Through the middle of a robot's turning foot joint runs a 23 mm cable harness, which has to be kept apart from the joint's grease. Heights count from the floor of a shallow recess in the fixed iron base. Below it the base has a 55 mm bore, 23 mm deep, open to a dry room. From 3 mm up, a reducer with a 58 mm bore is screwed down over the recess, and part of it spins. A lip seal for a 55 mm shaft sits in the turret at 111 to 119 mm, and above it the turret is open to 64 mm. The turret turns 170 degrees either way at up to 230 degrees a second. No grease may leak down through the base's bore. Both mouths take bought plastic bushes that push into 51 mm seats, 8 mm deep. Yearly need: 400.

The pipe is fixed in the base, and the seal runs on it. It is turned from C45 tube, 145 mm long, and ground to 55 mm above the collar for the lip. That leaves 1.5 mm to the spinning reducer.

A collar, 62 mm across and 3 mm thick, stands on the recess floor. The reducer's face comes down flush on it, and its 58 mm bore is too small to let the collar out, so the pipe needs no screws. Below the collar the pipe is 0.09 mm oversize for a press fit, with a groove for a 2 mm O-ring that stops the grease.

The bore is 48 mm, about twice the harness, so the cables can twist freely. It leaves a wall of 1.9 mm under the groove and 2 mm round the bushes' seats. The top ends 2 mm above the seal. Blackening protects the steel.

CAD program (build123d, mm):

```python
"""Cable pipe. Here z counts from the underside of the base, so the recess floor is at z = 199."""

from build123d import *

GLAND_DEPTH = 1.6
J1_SEAT_Z = 202
PIPE_BORE, PIPE_D, PIPE_COLLAR, PIPE_Z, (PIPE_PRESS, PIPE_GROOVE_Z, PIPE_GROOVE_W) = 48, 55, 62, (175, 320), (0.09, 188, 3.15)
PIPE_BUSH = (51, 8)  # its seat in each mouth of the pipe


def point(axis, at, u=0, v=0):
    return Vector({"X": (at, u, v), "Y": (u, at, v), "Z": (u, v, at)}[axis])


def turned(axis, profile, about=(0, 0)):
    section = Wire.make_polygon([point(axis, at, about[0] + d / 2, about[1]) for d, at in profile])
    return Solid.revolve(Face(section), 360, Axis(point(axis, 0, *about), point(axis, 1)))


PIPE = [(PIPE_BUSH[0] + 0.6, PIPE_Z[0]), (PIPE_D - 1, PIPE_Z[0]), (PIPE_D + PIPE_PRESS, PIPE_Z[0] + 1), (PIPE_D + PIPE_PRESS, PIPE_GROOVE_Z),
        (PIPE_D - 2 * GLAND_DEPTH, PIPE_GROOVE_Z), (PIPE_D - 2 * GLAND_DEPTH, PIPE_GROOVE_Z + PIPE_GROOVE_W), (PIPE_D + PIPE_PRESS, PIPE_GROOVE_Z + PIPE_GROOVE_W),
        (PIPE_D + PIPE_PRESS, J1_SEAT_Z - 3), (PIPE_COLLAR, J1_SEAT_Z - 3), (PIPE_COLLAR, J1_SEAT_Z),
        (PIPE_D, J1_SEAT_Z), (PIPE_D, PIPE_Z[1] - 1.5), (PIPE_D - 1.5, PIPE_Z[1]), (PIPE_BUSH[0] + 0.6, PIPE_Z[1]), (PIPE_BUSH[0], PIPE_Z[1] - 0.3),
        (PIPE_BUSH[0], PIPE_Z[1] - PIPE_BUSH[1]), (PIPE_BORE, PIPE_Z[1] - PIPE_BUSH[1]), (PIPE_BORE, PIPE_Z[0] + PIPE_BUSH[1]), (PIPE_BUSH[0], PIPE_Z[0] + PIPE_BUSH[1]), (PIPE_BUSH[0], PIPE_Z[0] + 0.3)]

with BuildPart() as pipe:
    add(turned("Z", PIPE))

result = pipe.part
```
